Torque for a robot's tool axis has to travel along the forearm, from a motor hub at the rear to a pinion shaft at the wrist. Design the shaft between them.

Both neighbours end in male involute splines, module 0.8, 18 teeth, 16 mm over the tips, on stubs 33 mm long. The stubs' shoulders face each other 1261 mm apart. Measured from the rear shoulder, a 20 × 27 × 4 mm ball bearing can steady the shaft at 649 mm; it comes on from the front. The shaft runs inside another rotating tube with a 32 mm bore. Its first 148 mm from the rear shoulder pass through that tube's hub, whose bore is only 23 mm.

It turns at up to 4263 rpm and carries 18 N m at peak. A reducer of 139 to 1 follows it. The splines are greased, and the wrist is pushed on endwise at assembly. Build quantity is 400 a year.

Whirling, not strength, governs so long a shaft. Unsupported, it would whirl near 1900 rpm, less than half its top speed. With the bearing at 649 mm, the longer span whirls near 7200 rpm, 1.7 times the top speed.

A tube keeps 80% of a bar's stiffness at 56% of its mass, and its bore takes the splines. It is sawn from drawn C45 tube, 21 mm outside and 14 mm inside, and 1260.4 mm long, which leaves 0.3 mm at each shoulder. Both ends are splined for 34 mm. The bore behind the splines is narrower than their 16.4 mm roots, so no broach can pass, and they are slotted tooth by tooth. Blind ends would leave the slotting tool no run-out, so a groove 16.8 mm in diameter and 4 mm wide lies behind each spline, where 18 N m causes 23 MPa.

The outside stays as drawn behind the bearing. It is ground to a light press fit at the seat and to 19.97 mm ahead of it, so that the bearing slides up freely and stops at the step.

At the splines 18 N m causes about 21 MPa. The whole tube twists by 1.2°, which the reducer cuts to 0.009° at the tool.

The model, in FreeCAD:

```python
"""Drive shaft of A6, the tool axis. z runs forward along the shaft; the rear shoulder lies at z = -269."""

import math
import FreeCAD as App
import Part
from FreeCAD import Vector

FOREARM_L, EXTENSION_L, WRIST_L = 558, 400, 542
TIGHT = 0.012


def polar(r, angle):
    return r * math.cos(math.radians(angle)), r * math.sin(math.radians(angle))


def rod(d, z0, z1):
    return Part.makeCylinder(d / 2, z1 - z0, Vector(0, 0, z0))


def prism(outline, z0, z1):
    points = [Vector(x, y, z0) for x, y in outline]
    return Part.Face(Part.makePolygon(points + points[:1])).extrude(Vector(0, 0, z1 - z0))


def turned(profile):
    points = [Vector(r, 0, z) for r, z in profile]
    face = Part.Face(Part.makePolygon(points + points[:1]))
    return face.revolve(Vector(0, 0, 0), Vector(0, 0, 1), 360)


def tooth_angle(module, teeth, radius):
    """Half the angle that an involute tooth of 20 degrees takes up at that radius."""
    r = module * teeth / 2
    base = r * math.cos(math.radians(20))

    def involute(q):
        a = math.acos(base / q)
        return math.tan(a) - a

    return math.degrees(math.pi * module / 2 / (2 * r) + involute(r) - involute(max(radius, base)))


def spline(module, teeth):
    """Involute splines, centred on their flanks."""
    tip = round(module * (teeth + 2), 1)
    bore = round(module * (teeth - 1))
    return tip, bore


def splined_bore(module, teeth):
    """The corners of the slotted way in the tube's end."""
    tip, bore = spline(module, teeth)
    radii = (bore / 2 - 0.1, module * (teeth + 0.7) / 2, tip / 2 + module / 4)
    return [polar(r, 360 * k / teeth + side * tooth_angle(module, teeth, r))
            for k in range(teeth) for side in (-1, 1) for r in radii[::-side]]


WRIST_X = FOREARM_L + EXTENSION_L + WRIST_L
SEAT, STUB, REAR, FRONT = 20, 33, -269, -508
MODULE, TEETH = 0.8, 18
TIP, BORE = spline(MODULE, TEETH)
STEADY_W = 4  # 6704
STEADY_X = 380


def tube_ends():
    return REAR + 0.3, WRIST_X + FRONT - 0.3


def tube_steps():
    """As drawn behind the steady bearing, ground for its seat, and ground smaller ahead, so that the bearing slips up to it."""
    return [(SEAT + 1, STEADY_X), (SEAT + TIGHT, STEADY_X + STEADY_W + 2), (SEAT - 0.03, tube_ends()[1])]


def tube_profile(steps):
    (z0, z1), r = tube_ends(), BORE / 2
    points, z = [], z0
    for d, end in steps:
        points += [(d / 2, z), (d / 2, end)]
        z = end
    return points + [(r + 1, z1), (r, z1 - 1), (r, z0 + 1), (r + 1, z0)]


def tube_splines():
    (z0, z1), length = tube_ends(), STUB + 1
    return [(z0, z0 + length), (z1 - length, z1)]


GROOVE_W = 4


def tube_grooves():
    """Behind each spline, where the slotting tool runs out."""
    (_, rear), (front, _) = tube_splines()
    return [(rear, rear + GROOVE_W), (front - GROOVE_W, front)]


tube = turned(tube_profile(tube_steps()))
for z0, z1 in tube_grooves():
    tube = tube.cut(rod(TIP + MODULE, z0, z1))  # 0.2 deeper than the splines' roots
for z0, z1 in tube_splines():
    tube = tube.cut(prism(splined_bore(MODULE, TEETH), z0, z1))

result = tube
Part.show(result)
```
